- Takes heat from a strip heater and distributes it over the side wall and half the floor of a steel vacuum chamber.
- Datum: chamber centre height, and the middle of the bay between two stiffening hoops, which leave 84 mm clear.
- Chamber: 203 mm square outside, with 9 mm radii at the bottom corners. The side wall is flat up to 92.5 mm above centre.
- Heater: 60 mm wide, lying over this part with its middle 42 mm below centre, and delivering 100 W to it. A brace and nuts press both on the wall.
- M6 studs stand on the wall 8.5 and 75.5 mm below centre, and in some bays 30 mm above it. Each has a 7.5 mm foot.
- The floor is heated from both sides, so this part may reach only to its middle.
- Wall up to 250 °C, and 290 °C in a fault.
- 3,600 a year, six in each oven.

Stainless steel hardly conducts, so without help the wall would be hot under the heater and cool elsewhere. Nearly pure aluminium, 1050-H14, conducts about fourteen times better and folds easily. The part is an L of 3 mm sheet, laser cut and bent once.

It is 74 mm wide, which leaves 5 mm to each hoop. Its section of 222 mm² passes 10 W over 100 mm with a drop of 10 x 0.1 / (220 x 0.000222) = 20 K.

One leg covers the wall up to 90 mm above centre, just short of the curve. The other runs under the floor and stops 4 mm before its middle. The bend's inside radius is 6 mm, tighter than the chamber's 9 mm corner, so both legs can lie flat.

The three stud holes are 9.5 mm, 1 mm clear all round the stud feet. That lets the fitter push the lower leg up against the floor before tightening. All three are cut in every piece, so one part suits every bay.

The part in FreeCAD (millimetres):

```python
"""Spreader. Y is up and Z points out from the chamber; the origin is the brief's datum, on the side wall's outer face."""

import FreeCAD as App
import Part
from FreeCAD import Vector

BORE = 197
WALL = 3
OUTSIDE = BORE / 2 + WALL
SUPPORT_Y = (122, 210)
BAY = SUPPORT_Y[1] - SUPPORT_Y[0]
SPREADER_W, SPREADER_T, SPREADER_TOP = BAY - 14, 3, 90
HEATER_W = 60
HEATER_DROP = 42
HEATER_STUDS = [s * (HEATER_W / 2 + 3.5) for s in (-1, 1)]  # a heater slides in between its studs
SENSOR_Z = 30


def bent(corners, t):
    """Section of a sheet folded once, square to the right. The metal lies left of the corners."""
    start, corner, end = [Vector(0, y, z) for y, z in corners]
    radius = 2 * t
    a = (corner - start).normalize()
    b = (end - corner).normalize()
    middle = (a - b).normalize()
    centre = corner - a * radius + b * radius
    outer = radius + t

    inner_arc = Part.Arc(centre - b * radius, centre + middle * radius, centre + a * radius)
    outer_arc = Part.Arc(centre + a * outer, centre + middle * outer, centre - b * outer)
    edges = [
        Part.LineSegment(start, centre - b * radius).toShape(),
        inner_arc.toShape(),
        Part.LineSegment(centre + a * radius, end).toShape(),
        Part.LineSegment(end, end + a * t).toShape(),
        Part.LineSegment(end + a * t, centre + a * outer).toShape(),
        outer_arc.toShape(),
        Part.LineSegment(centre - b * outer, start - b * t).toShape(),
        Part.LineSegment(start - b * t, start).toShape(),
    ]
    return Part.Face(Part.Wire(edges))


section = bent([(-OUTSIDE, 4 - OUTSIDE), (-OUTSIDE, 0), (SPREADER_TOP, 0)], SPREADER_T)
spreader = section.translated(Vector(-SPREADER_W / 2, 0, 0)).extrude(Vector(SPREADER_W, 0, 0))

# with play, so that its foot is pushed up against the floor before the nuts are tightened
holes = [
    Part.makeCylinder(4.75, SPREADER_T + 2, Vector(0, y, -1))
    for y in [SENSOR_Z] + [y - HEATER_DROP for y in HEATER_STUDS]
]
spreader = spreader.cut(holes)

result = spreader
Part.show(result)
```
